Please design the left side of a benchtop robot's base; we need 300 a year. It joins feet, frame plate and bridge post. Measure x outward from its upright inner face, y back from the nose's top edge, z up from its underside. It runs from y 14 to 488.5 and is 110 high.

- Frame plate: rests at z 88.5, M5 holes at x -9, y 41, 181, 321, 461.
- Feet: M8 studs at x -26, y 24 and 462.
- Tray below: M4 at x -15, y 70, 245, 420.
- Post: 80 mm wide, its 6 mm wall flat against x 29.5, centred on y 450; M6 at y 432 and 468, 4 mm dowels at y 450, all at z 25 and 85.
- Rear panel: M4 at x 25.5, z 25 and 85.
- A 20 mm cable bush crosses at y 450, z 56.

Users fix accessories anywhere along the top with M4 slot nuts. Its two feet take up to 270 N. Indoor use, with solvent wiping.

Apart from the holes and the post's seat, everything is the same along the whole length, so this is a 6063-T6 extrusion, sawn, milled, drilled and anodised. The section is a hollow box 30 mm wide. An inward ledge carries the frame plate, and a flange 36 mm wide at the bottom takes feet and tray. Both are 8 mm thick, which gives the M8 studs one diameter of thread.

The outer wall is only 4.5 mm, too thin for M6. Two bands inside thicken it to 9 mm at z 25 and 85, where the post's bolts, its dowels and the rear panel's screws all fall. An extruded face is not flat enough to set the post upright, so 0.5 mm is milled off there, leaving 8.5 mm of thread.

The top slot has a 5.2 mm mouth over a 10 mm wide chamber. A 20 mm hole through both walls takes the cable bush.

CAD program (CadQuery, mm):

```python
"""Left side member. Drawn with x outward, then mirrored: in the result, outward is -x."""

import math
import cadquery as cq

PITCH = {3: 0.5, 4: 0.7, 5: 0.8, 6: 1, 8: 1.25}
CORE = {3: 2.5, 4: 3.3, 5: 4.2, 6: 5, 8: 6.8}
DOWEL_LENGTH, DOWEL_PRESS, DOWEL_PILOT = 12, 3.98, 3.9  # ISO 2338


def both(a):
    return (-a, a)


def grid(xs, ys):
    return [(x, y) for x in xs for y in ys]


def row(count, pitch, middle=0):
    return [middle + (k - (count - 1) / 2) * pitch for k in range(count)]


BASE_W, BASE_H, BASE_Z, SHEET = 450, 110, 25, 1.5
DECK_Z = BASE_Z + BASE_H
DECK_Y = (14, 488.5)  # depth
SIDE_W, LEDGE_W, FLANGE_W, LEDGE_T = 30, 16, 36, 8
SIDE_X = BASE_W / 2 - SIDE_W
FRAME_T = 20
FRAME_Z = DECK_Z - SHEET - FRAME_T
FRAME_SCREW_X, FRAME_SCREW_YS = 186, row(4, 140, 251)
FOOT_X = 169
FOOT_YS = (24, 462)
TRAY_SCREW_X = 180
TRAY_SCREW_YS = row(3, 175, 245)
BAND_X = 25.5
BAND_ZS = (25, 85)
POST_D = 80
POST_WALL = 6
POST_Y = 450
POST_SEAT = 0.5  # milled off the side member and off the post
POST_BOLTS = grid(both(18), BAND_ZS)
POST_DOWELS = grid((0,), BAND_ZS)
HARNESS_Z = 56


def outline(path, corners):
    """A closed outline through (x, y) corners; a third number rounds that corner."""
    spots = [cq.Vector(c[0], c[1]) for c in corners]
    for k, corner in enumerate(corners):
        p, r = spots[k], corner[2] if len(corner) > 2 else 0
        start = middle = end = p
        if r:
            a = (spots[k - 1] - p).normalized()
            b = (spots[(k + 1) % len(spots)] - p).normalized()
            half = a.getAngle(b) / 2
            start = p + a * (r / math.tan(half))
            middle = p + (a + b).normalized() * (r / math.sin(half) - r)
            end = p + b * (r / math.tan(half))
        path = path.lineTo(start.x, start.y) if k else path.moveTo(start.x, start.y)
        if r:
            path = path.threePointArc(middle, end)
    return path.close()


def symmetric(half):
    return half + [(-c[0], *c[1:]) for c in reversed(half) if c[0]]


def profile(corners):
    """Extrudes (x, z) corners over the depth of the deck."""
    back = cq.Workplane("XZ", origin=(0, DECK_Y[1], 0))
    return outline(back, corners).extrude(DECK_Y[1] - DECK_Y[0])


def pegs(plane, origin, points, d, length):
    return cq.Workplane(plane, origin=origin).pushPoints(points).circle(d / 2).extrude(length)


def side_member_profile():
    """x from the inner face outward. The T-slot takes M4 nuts."""
    ledge = FRAME_Z - BASE_Z
    slot = [(12.5 + x, BASE_H + z, 0.5) for x, z in symmetric([(2.6, 0), (2.6, -2.5), (5, -2.5), (5, -6.5)])]
    body = profile([
        (-FLANGE_W, 0, 0.5), (SIDE_W, 0, 1), (SIDE_W, BASE_H, 1), *slot, (0, BASE_H, 0.5), (0, ledge), (-LEDGE_W, ledge, 0.5),
        (-LEDGE_W, ledge - LEDGE_T, 1), (0, ledge - LEDGE_T, 2), (0, LEDGE_T, 2), (-FLANGE_W, LEDGE_T, 1),
    ])
    bands = [c for z in BAND_ZS for c in ((25.5, z - 10, 1), (21, z - 7, 1), (21, z + 7, 1), (25.5, z + 10, 1))]
    cavity = profile([(4, 4.5, 2), (25.5, 4.5, 2), *bands, (25.5, BASE_H - 10, 2), (4, BASE_H - 10, 2)])
    return body.cut(cavity)


def side_member():
    frame_screws = grid((FRAME_SCREW_X - SIDE_X,), FRAME_SCREW_YS)
    feet = grid((FOOT_X - SIDE_X,), FOOT_YS)
    tray_screws = grid((TRAY_SCREW_X - SIDE_X,), TRAY_SCREW_YS)
    end_screws = grid((BAND_X,), BAND_ZS)
    seat_y = POST_Y - POST_D / 2 - POST_SEAT
    post_seat = cq.Workplane("XY", origin=(SIDE_W - POST_SEAT, seat_y, 0)).box(
        POST_SEAT, DECK_Y[1] - seat_y, BASE_H, centered=False
    )
    dowel_origin = (SIDE_W - POST_SEAT, POST_Y, 0)
    dowel_depth = DOWEL_LENGTH - POST_WALL
    end = (0, DECK_Y[1], 0)
    return (
        side_member_profile()
        .cut(pegs("XY", (0, 0, FRAME_Z - BASE_Z), frame_screws, 5, -LEDGE_T))
        .cut(pegs("XY", (0, 0, 0), feet, 8, LEDGE_T))
        .cut(pegs("XY", (0, 0, 0), tray_screws, 4, LEDGE_T))
        .cut(post_seat)
        .cut(pegs("YZ", (SIDE_W, POST_Y, 0), POST_BOLTS, 6, -9))
        .cut(pegs("YZ", dowel_origin, POST_DOWELS, DOWEL_PRESS, -dowel_depth))
        .cut(pegs("YZ", dowel_origin, POST_DOWELS, DOWEL_PILOT, -(dowel_depth + 0.6)))
        .cut(pegs("XZ", end, end_screws, 4, 8))
        .cut(pegs("XZ", end, end_screws, CORE[4], 8 + 3 * PITCH[4]))
    )


harness = pegs("YZ", (0, 0, 0), [(POST_Y, HARNESS_Z)], 20, -SIDE_W)

result = side_member().mirror("YZ").cut(harness)
```
